Two motors' leads end in six cable sockets that must sit side by side on a flat strip, each held against pulling. Measured from the middle of the strip, the sockets stand at ±5 mm (7 wide, 8.4 high), ±14 mm (4 wide, 8.4 high) and ±23 mm (7 wide, 6.4 high). Each has a 1 mm rim on both sides at front and rear, with 10.2 mm between the rims. Unplugging pulls with up to 30 N along the socket. M4 screws go down into the casting at ±32 mm. The plugs' latches begin 6 mm in front of the sockets' middle and must stay free for a finger. The place carries 200 V wiring. 1,200 a year, three in each robot.

The sockets' own rims can do the holding if something 10 mm thick fits between them. So the part is a 10 mm acetal plate, set on edge over the sockets, with six openings from below. Acetal insulates, and the laser cuts the whole outline in one pass. The sheet is sold some tenths of a millimetre over its nominal thickness and would not go between the rims, so it is first planed to 10 mm, within 0.1 mm. Only the two 4.5 mm screw holes run across the plate; they are drilled in a jig.

Each opening is 0.2 mm wider and 0.1 mm higher than its socket. The walls between them are 2.8 to 3.3 mm, and the roof is 2 mm at its thinnest. A 30 N pull on the smallest rims gives about 3 MPa, which acetal bears easily. The body is 56.6 mm long and 10.5 mm high, and its ends drop to 4 mm lugs, 74 mm over all, for the screws. The plate ends 5 mm in front of the middle, so the latches stand clear.

The model, in CadQuery:

```python
"""Socket comb, drawn lying flat: x runs along the strip from its middle, y up from the strip, and z from the plate's rear face to its front, so the sockets' middle is at z = 5."""

import cadquery as cq

CLEAR = {2.5: 2.9, 3: 3.4, 4: 4.5, 5: 5.5, 6: 6.6, 8: 9}

# name: (wide, high, at)
CONNECTORS = {"Motor": (7, 8.4, 5), "Brake": (4, 8.4, 14), "Encoder": (7, 6.4, 23)}
COMB = (56.6, 10.5, 10)
COMB_LUGS = (74, 4)
COMB_SCREWS = [(0, -32), (0, 32)]
COMB_PLAY = 0.1

UP = (True, False, False)

comb = (
    cq.Workplane("XY")
    .box(*COMB, centered=UP)
    .union(cq.Workplane("XY").box(*COMB_LUGS, COMB[2], centered=UP))
)

for wide, high, at in CONNECTORS.values():
    sockets = (
        cq.Workplane("XY")
        .pushPoints([(-at, 0), (at, 0)])
        .rect(wide + 2 * COMB_PLAY, high + COMB_PLAY, centered=UP[:2])
        .extrude(COMB[2])
    )
    comb = comb.cut(sockets)

result = (
    comb.copyWorkplane(cq.Workplane("ZX", origin=(0, COMB_LUGS[1], COMB[2] / 2)))
    .pushPoints(COMB_SCREWS)
    .hole(CLEAR[4], COMB_LUGS[1])
)
```
